- Closes a kiosk's cup hatch and drops 230 mm to open it.
- Datum: x and z from the hatch's centre, y from the guides' mid-plane toward the rear. Position shut.
- Hatch: 194 x 179 mm.
- Guides: two upright plastic grooves, 3 mm wide, mouths at x ±98.25, bottoms at ±106.25, from z -348.5 to 141.5. They alone steer the part.
- Top: takes a rubber edge for 2 mm sheet that adds 8 mm and must stay below z 142.
- Drive: a 7 mm spacer at x 80, y 40, between an arm at z -119.5 and a washer 3 mm lower. It pushes with up to 60 N and may stand 2 mm out of place.
- A coded tag, 36 x 20 x 14 mm, rides within 8 mm of a reader whose face is at x -98.25, y 35, z -115.5.
- Splashes of coffee; public use. 100 a year.

One sheet can be both door and drive connection. I take 2 mm DC01, which suits the rubber edge and runs freely in the 3 mm grooves with its powder coat on.

The blade is 210 mm wide, so 6.75 mm of each edge lies in a groove, with 1.25 mm to spare at the bottom. It spans z -116.5 to 132.5. Lowered by 230 mm, it still ends inside the guides. Its corners are rounded to 4 mm.

Two tails, 40 mm wide, fold back at the foot. The right one has a 14 mm hole round the 7 mm spacer: 3.5 mm of float each way, so the drive can't force the blade sideways. The left one carries the tag.

At 60 N the tail's bend sees about 60 x 39 = 2,340 N mm, or 88 MPa. The push is 80 mm off centre, and the guides answer on the 241 mm of straight edge with 60 x 80 / 241 = 20 N.

CAD program (CadQuery, mm):

```python
"""Shutter. A blade with two tails folded back at its foot: the right one hangs on the drive's coupling, the left one carries the switch's tag.
Drawn in the kiosk's coordinates: the brief's datum lies at (0, -615, 805.5)."""

import cadquery as cq

DECK = 2
FLOAT = 3.5  # each way, at the drive's coupling, against 2 by which the drive may stand out of place
SHUTTER_Y, SHUTTER_W, SHUTTER_TOP, SHUTTER_X, SHUTTER_LOW = -615, 210, 938, 80, 683
SHUTTER_TAILS = (55, 95)
TAIL_END = -560
COUPLING_Y = -575
COUPLING_D = 7

x, (inner, outer) = SHUTTER_W / 2, SHUTTER_TAILS
front, back = SHUTTER_Y - DECK / 2, SHUTTER_Y + DECK / 2

# the bent sheet, over the full width
sheet = (
    cq.Workplane("YZ")
    .polyline([
        (front, SHUTTER_TOP),
        (front, SHUTTER_LOW),
        (TAIL_END, SHUTTER_LOW),
        (TAIL_END, SHUTTER_LOW + DECK),
        (back, SHUTTER_LOW + DECK),
        (back, SHUTTER_TOP),
    ])
    .close()
    .extrude(x, both=True)
    .edges(cq.NearestToPointSelector((0, back, SHUTTER_LOW + DECK)))
    .fillet(DECK)
    .edges(cq.NearestToPointSelector((0, front, SHUTTER_LOW)))
    .fillet(2 * DECK)
)

# the gaps beside and between the tails
gaps = (
    cq.Workplane("XY", origin=(0, SHUTTER_Y, SHUTTER_LOW))
    .rect(2 * inner, 200)
    .pushPoints([(-x, 0), (x, 0)])
    .rect(2 * (x - outer), 200)
    .extrude(3 * DECK)
)

coupling_hole = (
    cq.Workplane("XY", origin=(SHUTTER_X, COUPLING_Y, SHUTTER_LOW))
    .circle(COUPLING_D / 2 + FLOAT)
    .extrude(DECK)
)

result = (
    sheet.cut(gaps)
    .edges("|Y")
    .edges("<X or >X")
    .fillet(4)
    .cut(coupling_hole)
)
```
